A walking machine's two middle legs hang from one hip axis and must swing as one, with their knees in line. This piece joins their square tubes, whose facing sides are 54 mm apart and reach from 27 mm below the axis downward; it also carries a steel counterweight, 20 mm across and 20 mm long, hung 31 mm ahead of the tubes' centre line with its top 48 mm below the axis. Out of each tube's facing side stand two 5 mm dowels, 5.5 mm proud, 54 and 90 mm below the axis, and two M5 screws come through it 66 and 79 mm below the axis. A sleeve of 24 mm diameter surrounds the hip axis, and ahead of or behind the tubes nothing may reach more than 80 mm from that axis, where stop bars pass. A blow on one tube alone may send 50 N m across to the other. Two are made a year.

Alignment governs this piece. Two dowel holes, 54 and 90 mm below the axis, are reamed right through at 5.03 mm, so both legs locate on the same two lines. At 50 N m each dowel carries 50 / 0.036 = 1.4 kN. On about 5 × 5 mm of hole that is 56 MPa, well within 6061-T6.

The posts that meet the tubes are 20 mm wide and 50 mm high, with round ends. Two M5 threads in each end, between the dowels, pull the tubes tight.

The arm in the middle is 20 mm thick. Its nose reaches 45 mm forward and has an M6 thread underneath for the counterweight. It stays clear of the hip sleeve and well inside the stop bars' path. One post and the arm are milled from one side, the second post from the other.

CAD program (build123d, mm):

```python
"""Bridge."""

import math
from collections import namedtuple
from functools import cache
from build123d import *

INNER_Y = 42
PITCH = {3: 0.5, 4: 0.7, 5: 0.8, 6: 1.0, 8: 1.25}
SLIP = 0.03
LEAD_IN = 0.5
THIGH_TUBE = 30
HUB_DROP = 27
BRIDGE_WIDTH, BRIDGE_POST, BRIDGE_POST_SPAN = 2 * INNER_Y - THIGH_TUBE, 20, (58, 88)
BRIDGE_SCREWS, BRIDGE_DOWELS = (66, 79), (54, 90)  # below the hip axis; the dowels stand out of the tubes, and keep both legs' knees on one axis
BRIDGE_DOWEL = 5
ARM_WIDTH, ARM_HALF, ARM_FOOT, ARM_CHIN, ARM_BLEND = 20, 12, 100, 48, 5
CREST_BACK, CREST_FRONT, CREST_TOP, CREST_R = 11, 27, 10, 7.5
NOSE_FRONT, NOSE_TOP, NOSE_R = 45, 24, 10
BOB_X = 31
FRONT = (1, 0, 0)
LEFT = (0, 1, 0)
RIGHT = (0, -1, 0)
UP = (0, 0, 1)
DOWN = (0, 0, -1)
HoleSpec = namedtuple("HoleSpec", "at out d depth through tap ream sink bore point", defaults=(False, 0, 0, 0, None, 0))


def aim(at, out, x_dir=None):
    """The place whose +Z looks toward out."""
    return Plane(origin=at, z_dir=out, x_dir=x_dir or (UP if abs(Vector(out).X) > 0.9 else FRONT)).location


def through(at, out, d, depth, **more):
    return HoleSpec(at, out, d, depth, True, **more)


def tapped(at, out, size, thread, depth=None):
    """Blind, with three pitches of pilot under the thread, or open at that depth."""
    return HoleSpec(at, out, size, depth or thread + 3 * PITCH[size], bool(depth), tap=thread)


def lead_in(at, out, d, width=LEAD_IN):
    """A chamfer on the far mouth of a bore."""
    return HoleSpec(at, out, d, 0, sink=round(d) + 2 * width)


def pilot(hole):
    """The drill that goes ahead of a tap or reamer."""
    return hole.d - PITCH[hole.d] if hole.tap else round(hole.d - 0.2, 1) if hole.ream else hole.d


def drill(holes):
    """Cuts the holes into the piece that is being built."""
    top = (Align.CENTER, Align.CENTER, Align.MAX)
    for h in holes:
        with Locations(aim(h.at, h.out)):
            if h.depth:
                Cylinder(pilot(h) / 2, h.depth, align=top, mode=Mode.SUBTRACT)
            if h.tap or h.ream:
                Cylinder(h.d / 2, h.tap or h.ream, align=top, mode=Mode.SUBTRACT)
            if h.sink:
                Cone(0, h.sink / 2, h.sink / 2, align=top, mode=Mode.SUBTRACT)
            if h.point:
                with Locations((0, 0, -h.depth)):
                    Cone(0, pilot(h) / 2, pilot(h) / 2 / math.tan(math.radians(h.point / 2)), align=top, mode=Mode.SUBTRACT)
            if h.bore:
                Cylinder(h.bore[0] / 2, h.bore[1], align=top, mode=Mode.SUBTRACT)


def corners(sketch, *points):
    """The vertices of a sketch that lie nearest those points."""
    return [sketch.vertices().sort_by_distance((*p, 0))[0] for p in points]


BRIDGE_HOLES = [
    *[tapped((0, s * BRIDGE_WIDTH / 2, -drop), (0, s, 0), 5, 12) for drop in BRIDGE_SCREWS for s in (-1, 1)],
    *[through((0, -BRIDGE_WIDTH / 2, -drop), RIGHT, BRIDGE_DOWEL + SLIP, BRIDGE_WIDTH, ream=BRIDGE_WIDTH, sink=BRIDGE_DOWEL + 2 * LEAD_IN) for drop in BRIDGE_DOWELS],
    *[lead_in((0, BRIDGE_WIDTH / 2, -drop), LEFT, BRIDGE_DOWEL) for drop in BRIDGE_DOWELS],
    tapped((BOB_X, 0, -ARM_CHIN), DOWN, 6, 15),
]


def bridge_outline():
    """The arm between the thighs: a crest, and a nose that carries the bob ahead of the leg."""
    crest, nose = [(CREST_FRONT, -CREST_TOP), (CREST_BACK, -CREST_TOP)], (NOSE_FRONT, -NOSE_TOP)
    body = [(CREST_BACK, -HUB_DROP), (-ARM_HALF, -HUB_DROP), (-ARM_HALF, -ARM_FOOT), (ARM_HALF, -ARM_FOOT), (ARM_HALF, -ARM_CHIN), (NOSE_FRONT, -ARM_CHIN)]
    with BuildSketch(Plane.XZ) as outline:
        Polygon(*body, nose, (CREST_FRONT, -NOSE_TOP), *crest, align=None)
        fillet(corners(outline, *crest), CREST_R)
        fillet(corners(outline, nose), NOSE_R)
        fillet(corners(outline, *body, (CREST_FRONT, -NOSE_TOP)), ARM_BLEND)
    return outline.sketch


def bridge_post():
    with BuildSketch(Plane.XZ) as post:
        with Locations((0, -sum(BRIDGE_POST_SPAN) / 2)):
            SlotCenterToCenter(BRIDGE_POST_SPAN[1] - BRIDGE_POST_SPAN[0], BRIDGE_POST, rotation=90)
    return post.sketch


@cache
def make_bridge():
    with BuildPart() as bridge:
        extrude(bridge_outline(), amount=ARM_WIDTH / 2, both=True)
        extrude(bridge_post(), amount=BRIDGE_WIDTH / 2, both=True)
        drill(BRIDGE_HOLES)
    return bridge.part


result = make_bridge()
```
